- Stops outside wind from blowing back through a bathroom exhaust, and opens by itself when the fan runs.
- Datum: centre of an upright round opening, 80 mm across, in a tube of 93.2 mm bore.
- Bearings: two slots 3.4 mm wide, 18 mm above the centre, 92.6 mm between their closed ends.
- Seats: below the bearings the flap rests on a face on the fan's side, level with the middle of the slots; above them, on a face on the duct's side, 1.5 mm nearer the duct.
- It must swing to 70° or more with less than 30 Pa, and fall shut without power.
- Moist air with lint. 50,000 a year.

With the bearings above centre, a plain disc does the whole job. Fan pressure acts on the larger part below the pins and swings it outward. Its weight brings it back, and wind from outside presses it onto its seat.

The disc is 84 mm across and overlaps the opening by 2 mm at its seats. Lightness matters: in 1.5 mm PP it weighs 7.5 g. At 70° its weight makes 0.073 N × 18 mm × sin 70° = 1.2 N·mm, which 12 Pa on the closed disc would match. A 0.5 mm steel disc would need about 36 Pa. The true opening angle in moving air is to be tested.

Pins of 3 mm are moulded on, 92 mm over their ends. They lie in the disc's fan-side face, so the mould parts through them without slides, and the disc's weight still presses it lightly shut.

CAD program (OpenSCAD, mm):

```openscad
/*
Flap, drawn lying flat. The origin is the disc's centre, in its fan-side face; in use -X is up and +Z points into the duct.
Its larger part then lies below the pins, and its weight shuts it.
*/

$fn = 96;

FLAP_D = 84;
FLAP_T = 1.5;
PIN_D = 3;
PIN_SPAN = 92;
PIN_OFF = -18;  // ahead of where the air pushes on the open flap, so that it swings to 70 degrees or more

module flap() {
    cylinder(d = FLAP_D, h = FLAP_T, $fn = 240);
    for (s = [-1, 1])
        translate([PIN_OFF, s * PIN_SPAN / 2, 0])
            rotate([s * 90, 0, 0])
                cylinder(d = PIN_D, h = 12);
}

flap();
```
